The arm's lower link is a hollow box, split lengthwise. Draw the right half, which closes over the elbow drive built into the left one.

Datum: shoulder axis on the joint plane; x forward, y up, z right.

- Shoulder: bush 23 across at (0, 0), its 1.4 flange running inside a cheek at z 37.5.
- Actuator: 12 mm pin at (310, 77), eye to z 10, 7.5 kN at its peak. Its body, to z 24, swings in from below; when the link stands upright, only its tube, to z 21, lies under the shoulder.
- Elbow at (660, 15): bearing 47 x 8, from z 27 to 35. The reducer, 82 across, reaches z 18; its shaft's flange, 52 across, 26.5. Its ring, sunk in the left half, has 16 holes of 5.5 on a circle of 100, one of them 2.3° up from x. The servo fills x 421 to 604, y -27 to 19, to z 29.5.
- Top: cover screws M4 at x 382 and 461, z 14; driver screw M3 at x 438, z 13.
- Right face: cable clamp, M4 at (262, -22) and (328, -22).
- Leads, 8 across, on the joint plane: the servo's goes out through the top at x 397, in a rubber bush 12 square; the actuator's runs along x at (102, 27).
- Underneath: vent plug M6 at x 447, z 12.

Outdoors; grease stays in.

Cheek and bush flange leave 36.1 mm, so this half is 36 mm thick. I mill it from 6061 plate on both sides: three a year don't justify a casting, and plate gives true bearing seats.

The elbow's bearing sits in a bore against a 1 mm lip. Round the servo the pocket goes 32.5 mm deep, 3 mm clear of it, leaving a 3.5 mm skin. The actuator's channel is 27 mm deep and open below, so its body can swing in.

Round the actuator's pin a 26 mm boss reaches in to the eye. Half the peak force on 12 x 25.5 mm of hole is 12 MPa.

Left alone, the outer bevel would run into the pockets and leave two edges that can cut a hand: one of no thickness ahead of this pin, at x 333 from y 56 to 89, and one of 0.3 mm along the open top, from x 168 to 235. So the first is milled back to x 330 and the second down to y 37.5, where the metal is 1.8 mm thick. The second cut runs on to x 243, since the edge is still thin in the bend there. Each cut starts over solid wall and goes 0.5 mm past the pocket's floor, so that the cutter's radius leaves no sliver in the corner. The left half has the same bevel and pockets, so I ask its designer for the same two cuts.

Twenty M4 screws close the link; this half has their counterbores, the other their threads. Three of them pass through the reducer's ring. One dowel hole is round and the second is a slot pointing at it, so their distance may scatter. The joint face round the drive is left flat for sealant, with one notch for a lead. A vent hole opens underneath.

CAD program (CadQuery, mm):

```python
"""Lower link right. The origin is the elbow's axis on the joint plane, (660, 15) from the shoulder; x runs forward, y up and z to the right."""

import cadquery as cq
from math import acos, atan2, cos, degrees, radians, sin, sqrt, tan

ELBOW_1 = (660, 15)  # lower elbow, along and above the lower link from the shoulder
PITCH = {4: 0.7}
SEAT, LEAD_IN = 0.02, 0.5  # bearing seats are bored so much under the outer ring (N7); the chamfer on their mouths
SLOT_REACH, SLOT_PLAY = 1, 0.03  # a dowel's slot runs so far each way, and is so much over the dowel's size
CLEAR = {4: 4.5}


def polar(r, angle, centre=(0, 0)):
    return centre[0] + r * cos(radians(angle)), centre[1] + r * sin(radians(angle))


def rods(points, d, length, z=0):
    """Upright cylinders that start at the points, at height z."""
    return cq.Workplane("XY", origin=(0, 0, z)).pushPoints(points).circle(d / 2).extrude(length)


def block(xs, ys, height, r=0):
    """A box between the given limits, its upright edges rounded by r."""
    box = cq.Workplane("XY", origin=(xs[0], ys[0], 0)).box(xs[1] - xs[0], ys[1] - ys[0], height, centered=False)
    return box.edges("|Z").fillet(r) if r else box


def rounded_path(points, z=0, close=True):
    """Lines through (x, y) or (x, y, corner radius)."""
    path = cq.Workplane("XY", origin=(0, 0, z))
    spots, count = [cq.Vector(p[0], p[1], 0) for p in points], len(points)
    last = None
    for k, (p, here) in enumerate(zip(points, spots)):
        start, middle, end = here, None, here
        if len(p) > 2:
            back, on = (spots[k - 1] - here).normalized(), (spots[(k + 1) % count] - here).normalized()
            half = acos(back.dot(on)) / 2
            start = here + back * (p[2] / tan(half))
            middle = here + (back + on).normalized() * (p[2] / sin(half) - p[2])
            end = here + on * (p[2] / tan(half))
        if last is None:
            path = path.moveTo(start.x, start.y)
        elif (start - last).Length > 1e-6:
            path = path.lineTo(start.x, start.y)
        if middle is not None:
            path = path.threePointArc((middle.x, middle.y), (end.x, end.y))
        last = end
    return path.close() if close else path.wire()


def prism(outline, zs):
    """Extrudes an outline of (x, y[, radius]) between two heights."""
    return rounded_path(outline, zs[0]).extrude(zs[1] - zs[0])


BEARING_OD = 47  # 16005
CUP_PCD, CUP_N, CUP_PD = 100, 16, 81.3  # size 32
ACTUATOR_LUG = (310, 77)
LUG_PIN_D = 12
EYE_D = 26
EYE_W = 20
LINK_HALF, LINK_TOP, LINK_BOTTOM, HEAD_TOP, HEAD_END, NECK, LINK_WALL = 36, 32, -70, 62, 62, -100, 11
LINK_MID, ROOM_TOP, ROOM_BOTTOM = (LINK_TOP + LINK_BOTTOM) / 2, LINK_TOP - LINK_WALL, LINK_BOTTOM + LINK_WALL
BEVEL, BEVEL_SLOPE = 15, 30
BED = 19.5
BAY_DEEP = 25
GEAR_DEEP = 27.5
SKIN_DEEP = 32.5
SPUR_MODULE = 1
WAVE_TEETH = 86
MOTOR_TEETH = 76
SPUR_CENTRES = SPUR_MODULE * (WAVE_TEETH + MOTOR_TEETH) / 2
MOTOR_AT = (-sqrt(SPUR_CENTRES**2 - LINK_MID**2), LINK_MID)
MOTOR_ANGLE = degrees(atan2(MOTOR_AT[1], MOTOR_AT[0])) % 360
RING_ANGLES = [MOTOR_ANGLE + (k + 0.5) * 360 / CUP_N for k in range(1, CUP_N - 1)]  # the two holes over the motor's gear stay empty
THROUGH_ANGLES = [RING_ANGLES[k] for k in (2, 6, 13)]  # here the link's own screws pass through the spline
THROUGH_SCREWS = [polar(CUP_PCD / 2, a) for a in THROUGH_ANGLES]
EDGE_IN, SCREW_PITCH = 7, 50
LOWER_EDGE_SCREWS = [(12 - SCREW_PITCH * k, LINK_BOTTOM + EDGE_IN) for k in range(7)]
UPPER_EDGE_SCREWS = [(x, LINK_TOP - EDGE_IN) for x, _ in LOWER_EDGE_SCREWS[3:]]
HEAD_SCREWS = [(HEAD_END - EDGE_IN, 24), (HEAD_END - EDGE_IN, -28), (24, HEAD_TOP - EDGE_IN), (-40, HEAD_TOP - EDGE_IN)]
LINK_DOWELS, LINK_DOWEL_DEEP = [(48, -48), (-213, LINK_TOP - EDGE_IN)], 9
DRIVER_HOLE = (-222, 13)
COVER_HOLES = [(-278, 14), (-199, 14)]
LEAD_X = -263
LEAD_BUSH = 12
VENT_AT = (-213, LINK_BOTTOM, 12)
ROOM_FRONT, ROOM_WINDOW = -54, ((-68, -40), (-22, 8))  # the wall ahead of the servo, and its opening to the pocket behind the reducer
HEAD_OUTLINE = [(HEAD_END - 14, LINK_BOTTOM), (HEAD_END, LINK_BOTTOM + 14), (HEAD_END, HEAD_TOP - 12), (HEAD_END - 12, HEAD_TOP), (NECK + HEAD_TOP - LINK_TOP, HEAD_TOP), (NECK, LINK_TOP, 10)]
NECK_BEVEL = [(NECK, LINK_TOP, 10), (NECK + 50, LINK_TOP + 50)]


def from_shoulder(points):
    return [(p[0] - ELBOW_1[0], p[1] - ELBOW_1[1], *p[2:]) for p in points]


SHOULDER, LUG = from_shoulder([(0, 0), ACTUATOR_LUG])
LUG_FRONT = -318
LOWER_OUTLINE = HEAD_OUTLINE + [(LUG_FRONT, LINK_TOP, 7)] + from_shoulder([(342, 80), (330, 92), (292, 92), (242, 40, 10), (-40, 40, 40), (-40, -44, 40), (312, -44, 10), (332, -55)])
LOWER_BEVELS = [[(LUG_FRONT, 95), (LUG_FRONT, LINK_TOP, 7), *NECK_BEVEL], [(HEAD_END + 12, LINK_BOTTOM), (SHOULDER[0] - 52, LINK_BOTTOM)], from_shoulder([(-52, 40), (242, 40, 7), (242, 110)])]
ROOT_DEEP, GAP_DEEP = 18, 22.5  # floors round the shoulder's bush, and under it
CHANNEL_DEEP, CHANNEL_FRONT = 27, [(298, 20), (320, 47), (345, 64), (345, 110)]
RIB_BACK, RIB_FRONT, ACTUATOR_LEAD_D = 96, 108, 8  # from the shoulder: where the halves clamp the actuator's lead
RIB_END = [(RIB_FRONT, 19), (RIB_BACK, 19)]
LOWER_CHANNEL = from_shoulder([(26, 35, 5), (26, -38, 5), (70, -38), (70, -60), (298, -60), *CHANNEL_FRONT, (168, 110), (168, 35), (RIB_FRONT, 35, 5), *RIB_END, (RIB_BACK, 35, 5)])
LOWER_PANEL = from_shoulder([(26, 25, 5), (26, -38, 5), (252, -38, 5), (252, -12), (298, -12, 5), *CHANNEL_FRONT, (258, 110), (258, 25), (RIB_FRONT, 25, 5), *RIB_END, (RIB_BACK, 25, 5)])
ROOT_GAP = from_shoulder([(-52, -60), (-52, -18), (10, -18), (40, -2, 5), (80, -2, 5), (80, -60)])
LEAD_NOTCH = from_shoulder([(RIB_BACK - 1, 22.5), (RIB_FRONT + 1, 22.5), (RIB_FRONT + 1, 31.5), (RIB_BACK - 1, 31.5)])
EAR_TRIM = from_shoulder([(330, 50, 3), (330, 84), (320, 94), (346, 94), (346, 50)])  # ahead of the actuator's pin
TOP_TRIM = from_shoulder([(164, 37.5, 3), (243, 37.5, 3), (243, 45), (164, 45)])  # along the channel's open top
LOWER_SCREWS = LOWER_EDGE_SCREWS + UPPER_EDGE_SCREWS + HEAD_SCREWS + from_shoulder([(308, 8), (308, -20)])
CLAMP_HOLES = from_shoulder([(262, -22), (328, -22)])
ELBOW_SEAT_DEEP, ELBOW_LIP_HOLE = 35, 42  # a 16005 bearing lies against a lip and carries the elbow's shaft
SECTOR_R, SECTOR_W, SECTOR_END = 41, 26, 23  # the pockets round that seat; their round ends stand so many degrees off the through screws


def bevel(points):
    """The wedge that bevels the outer edge along a path."""
    drop = tan(radians(BEVEL_SLOPE))
    start = cq.Vector(points[0][0], points[0][1], 0)
    along = (cq.Vector(points[1][0], points[1][1], 0) - start).normalized()
    inward = along.cross(cq.Vector(0, 0, 1))
    corners = [(-1, LINK_HALF - (BEVEL + 1) * drop), (BEVEL + 1, LINK_HALF + drop), (-1, LINK_HALF + drop)]
    section = cq.Workplane(cq.Plane(start, inward, along * -1)).polyline(corners).close()
    return section.sweep(rounded_path(points, close=False), transition="transformed")


def sector(start, end):
    """A pocket along an arc round the elbow, with round ends."""
    first, last, middle = start + SECTOR_END, end - SECTOR_END, (start + end) / 2
    inner, outer = SECTOR_R - SECTOR_W / 2, SECTOR_R + SECTOR_W / 2
    return (
        cq.Workplane("XY")
        .moveTo(*polar(outer, first))
        .threePointArc(polar(outer, middle), polar(outer, last))
        .threePointArc(polar(SECTOR_W / 2, last + 90, polar(SECTOR_R, last)), polar(inner, last))
        .threePointArc(polar(inner, middle), polar(inner, first))
        .threePointArc(polar(SECTOR_W / 2, first - 90, polar(SECTOR_R, first)), polar(outer, first))
        .close()
        .extrude(SKIN_DEEP)
    )


def drive_room(half):
    """The inside of a half."""
    flat = (LINK_BOTTOM + BEVEL, LINK_TOP - BEVEL)
    room = [(-341, ROOM_TOP, 8), (-341, -46, 6), (-320, ROOM_BOTTOM, 6), (ROOM_FRONT, ROOM_BOTTOM, 6), (ROOM_FRONT, ROOM_TOP, 6)]
    half = (
        half.cut(prism(room, (0, BED)))
        .cut(block((-320, ROOM_FRONT), flat, SKIN_DEEP, 6))
        .cut(block(*ROOM_WINDOW, SKIN_DEEP, 6))
        .cut(rods([(0, 0)], CUP_PD + 5, GEAR_DEEP))
    )
    for start, end in zip(THROUGH_ANGLES, THROUGH_ANGLES[1:] + [THROUGH_ANGLES[0] + 360]):
        half = half.cut(sector(start, end))
    for screws, ys in ((LOWER_EDGE_SCREWS[3:6], (LINK_BOTTOM + 4, LINK_MID)), (UPPER_EDGE_SCREWS[:2], (LINK_MID, LINK_TOP - 4))):
        for (front, _), (back, _) in zip(screws, screws[1:]):
            half = half.cut(block((back + 6, front - 6), ys, BAY_DEEP, 5))
    half = half.cut(block((LEAD_X - LEAD_BUSH / 2, LEAD_X + LEAD_BUSH / 2), (ROOM_TOP - 1, LINK_TOP), LEAD_BUSH / 2))  # the halves clamp the bush of the motor's lead
    r = (BEARING_OD - SEAT) / 2
    seat = (
        cq.Workplane("XZ")
        .polyline([(0, GEAR_DEEP), (r + LEAD_IN, GEAR_DEEP), (r, GEAR_DEEP + LEAD_IN), (r, ELBOW_SEAT_DEEP), (0, ELBOW_SEAT_DEEP)])
        .close()
        .revolve(360, (0, 0, 0), (0, 1, 0))
    )
    return half.cut(seat).cut(rods([(0, 0)], ELBOW_LIP_HOLE, LINK_HALF))


def dowel_slot(place, toward, width, depth):
    """For the second dowel of a pair: it points at the first, so that their distance may scatter."""
    angle = degrees(atan2(toward[1] - place[1], toward[0] - place[0]))
    return cq.Workplane("XY", origin=(*place, 0)).slot2D(2 * SLOT_REACH + width, width, angle).extrude(depth)


def link_holes(half):
    """Dowels, screws with their heads, the vent and the threads in the top."""
    screws = LOWER_SCREWS + THROUGH_SCREWS
    top = cq.Workplane("XZ", origin=(0, LINK_TOP, 0))
    return (
        half.cut(rods(LINK_DOWELS[:1], 4, LINK_DOWEL_DEEP))
        .cut(rods(LINK_DOWELS[:1], 4 - 0.2, LINK_DOWEL_DEEP + 0.5))  # the drill goes a little deeper
        .cut(dowel_slot(*LINK_DOWELS[::-1], 4 + SLOT_PLAY, LINK_DOWEL_DEEP))
        .cut(rods(screws, CLEAR[4], LINK_HALF))
        .cut(rods(screws, 7.5, -10, LINK_HALF))
        .cut(cq.Workplane("XZ", origin=VENT_AT).circle(6 / 2).extrude(-5))
        .cut(top.pushPoints(COVER_HOLES).circle(4 / 2).extrude(LINK_WALL))
        .cut(cq.Workplane("XZ", origin=(0, LINK_TOP, 0)).pushPoints([DRIVER_HOLE]).circle(3 / 2).extrude(LINK_WALL))
    )


def make_lower_link_right():
    half = prism(LOWER_OUTLINE, (0, LINK_HALF))
    for points in LOWER_BEVELS:
        half = half.cut(bevel(points))
    half = link_holes(drive_room(half))
    half = half.cut(prism(LOWER_CHANNEL, (0, CHANNEL_DEEP)))  # the actuator passes through here
    half = half.cut(prism(LOWER_PANEL, (0, SKIN_DEEP)))
    half = half.cut(prism(LEAD_NOTCH, (0, ACTUATOR_LEAD_D / 2 - 0.2)))
    for trim, floor in ((EAR_TRIM, SKIN_DEEP), (TOP_TRIM, CHANNEL_DEEP)):  # the bevel would leave knife edges over these pockets
        half = half.cut(prism(trim, (floor - 0.5, LINK_HALF)))
    half = half.union(rods([LUG], EYE_D, SKIN_DEEP - EYE_W / 2 - 0.5, EYE_W / 2 + 0.5))
    half = half.cut(rods([LUG], LUG_PIN_D, LINK_HALF))
    half = half.cut(rods([(SHOULDER[0], SHOULDER[1] - 2)], 70, ROOT_DEEP))
    half = half.cut(prism(ROOT_GAP, (0, GAP_DEEP)))  # the actuator lies here when the link stands upright
    half = half.cut(rods([SHOULDER], 23, LINK_HALF))
    half = half.cut(rods(CLAMP_HOLES[:1], 4, CHANNEL_DEEP - LINK_HALF, LINK_HALF))
    # blind thread, with the core drilled two pitches deeper
    half = half.cut(rods(CLAMP_HOLES[1:], 4, -8, LINK_HALF))
    return half.cut(rods(CLAMP_HOLES[1:], 4 - PITCH[4], -8 - 2 * PITCH[4], LINK_HALF))


result = make_lower_link_right()
```
